A robot's forearm turns on this ring, which joins the forearm to a reducer in the elbow; z is 0 at the forearm's flange and negative toward the elbow. The flange has a 76 mm bore and twelve M5 screws on 108 mm; the reducer's output lies at z −6, 75 mm across with sixteen M3 on 62 mm, and its housing behind is 90 mm across; a cable sleeve passes the centre on a 30 mm pilot with three M3 on 40 mm. The elbow's end face is at z −49, where a lip seal on a 95 mm spigot needs a 114 mm steel track, 1 mm thick, with its back at z −39. It carries 44 Nm of twist and about 170 Nm of tilt in coolant mist, and 300 are made a year.

Every interface is round about one axis, so the ring is turned from 6061-T6 bar and drilled. It needs no pattern, and the locating diameters can be cut true to each other.

A 6 mm web sits between forearm and reducer. Behind it a 75 mm bore, 2 mm deep, centres the web on the reducer's output. In front, a 3 mm spigot enters the forearm's 76 mm bore. That spigot is a ring with 69 mm inside, which clears the heads of the sixteen M3 screws, 67.5 mm across.

The outside is 120 mm. Behind the web a skirt surrounds the reducer at 97 mm inside, leaving 11.5 mm of wall for M5 threads 14 mm deep. At z −39 it steps out to 114 mm to seat the steel track. It ends at z −48, 1 mm short of the elbow. A 4 mm notch in that edge takes a gauge for setting the joint's zero.

The part in CadQuery (millimetres):

```python
"""Collar."""

import math
import cadquery as cq

LEAD_IN = 0.5
PLAY = 0.04  # comes off a pilot's diameter; it is the middle of H7/g6 on the large ones, whose bores are gauged
PITCH = {5: 0.8}
CLEAR = {3: 3.4}
DRILL_POINT = 140
NOTCH, NOTCH_DEPTH = 4, 3  # each joint is at zero when a 4 mm gauge lies in the notches of both its links
NOSE_X = -101
COLLAR_R, COLLAR_FACE, COLLAR_WALL, COLLAR_PCD = 60, -150, 6, 108
NECK_BORE = 76

SHG_20_PILOT, SHG_20_OUT_PCD, SHG_20_OUT_PLACES = 75, 62, 16
J4_SEAL_FITTED, J4_SEAL_RING = 9, (97, 114, 1)  # ring: bore, outside, thickness
J4_TUBE_PCD, J4_TUBE_PILOT = 40, 30


def broken(points, size=LEAD_IN):
    """The same anticlockwise half section with a chamfer on each square outside corner."""
    result = []
    for a, p, b in zip([points[-1], *points], points, [*points[1:], points[0]]):
        before, after = math.dist(a, p), math.dist(p, b)
        turn = ((p[0] - a[0]) * (b[1] - p[1]) - (p[1] - a[1]) * (b[0] - p[0])) / before / after
        if turn > 0.99 and p[0] > 0 and min(before, after) > 3 * size:
            result += [tuple(u + (v - u) * size / run for u, v in zip(p, q)) for q, run in ((a, before), (b, after))]
        else:
            result.append(p)
    return result


def revolved(points):
    """A half section (r, z), revolved about Z."""
    return cq.Workplane("XZ").polyline(points).close().revolve(360, (0, 0), (0, 1))


def tapped(size, depth):
    """A blind tapped hole along -z, with its drill point."""
    core = round(size - PITCH[size] + 0.01, 1) / 2
    drill_depth = depth + 2 * PITCH[size]
    point = core / math.tan(math.radians(DRILL_POINT / 2))
    return revolved([(0, 1), (size / 2, 1), (size / 2, -depth), (core, -depth), (core, -drill_depth), (0, -drill_depth - point)])


def pilot_radius(seat):
    return (seat - PLAY) / 2


COLLAR_LENGTH, COLLAR_SPIGOT = NOSE_X - 1 - COLLAR_FACE, 3
COLLAR_TRACK = NOSE_X - J4_SEAL_FITTED - J4_SEAL_RING[2] - COLLAR_FACE  # from the front face to the seat of the seal's ring
COLLAR_SECTION = broken([
    (J4_TUBE_PILOT / 2, -COLLAR_WALL), (SHG_20_PILOT / 2, -COLLAR_WALL), (SHG_20_PILOT / 2, -COLLAR_WALL - 2), (J4_SEAL_RING[0] / 2, -COLLAR_WALL - 2),
    (J4_SEAL_RING[0] / 2, -COLLAR_TRACK), (J4_SEAL_RING[1] / 2, -COLLAR_TRACK), (J4_SEAL_RING[1] / 2, -COLLAR_LENGTH), (COLLAR_R, -COLLAR_LENGTH),
    (COLLAR_R, 0), (pilot_radius(NECK_BORE), 0), (pilot_radius(NECK_BORE), COLLAR_SPIGOT), (NECK_BORE / 2 - 3.5, COLLAR_SPIGOT), (NECK_BORE / 2 - 3.5, 0), (J4_TUBE_PILOT / 2, 0)])

# screws to the reducer's output, and M3 threads for the cable tube
collar = (
    revolved(COLLAR_SECTION)
    .copyWorkplane(cq.Workplane("XY"))
    .polarArray(SHG_20_OUT_PCD / 2, 180 / SHG_20_OUT_PLACES, 360, SHG_20_OUT_PLACES)
    .hole(CLEAR[3], COLLAR_WALL + 1)
    .polarArray(J4_TUBE_PCD / 2, 0, 360, 3)
    .hole(3, COLLAR_WALL + 1)
)

# M5 threads in the front face
thread = tapped(5, 14).val()
collar = collar.cut(
    cq.Workplane("XY")
    .polarArray(COLLAR_PCD / 2, 0, 360, 12)
    .eachpoint(lambda place: thread.moved(place), True)
)

# zero notch, from a round end out over the rim
notch_length = 8
collar = collar.cut(
    cq.Workplane("XY", origin=(0, COLLAR_R - NOTCH / 2 + notch_length / 2, -COLLAR_LENGTH))
    .slot2D(notch_length + NOTCH, NOTCH, 90)
    .extrude(NOTCH_DEPTH)
)

result = collar
```
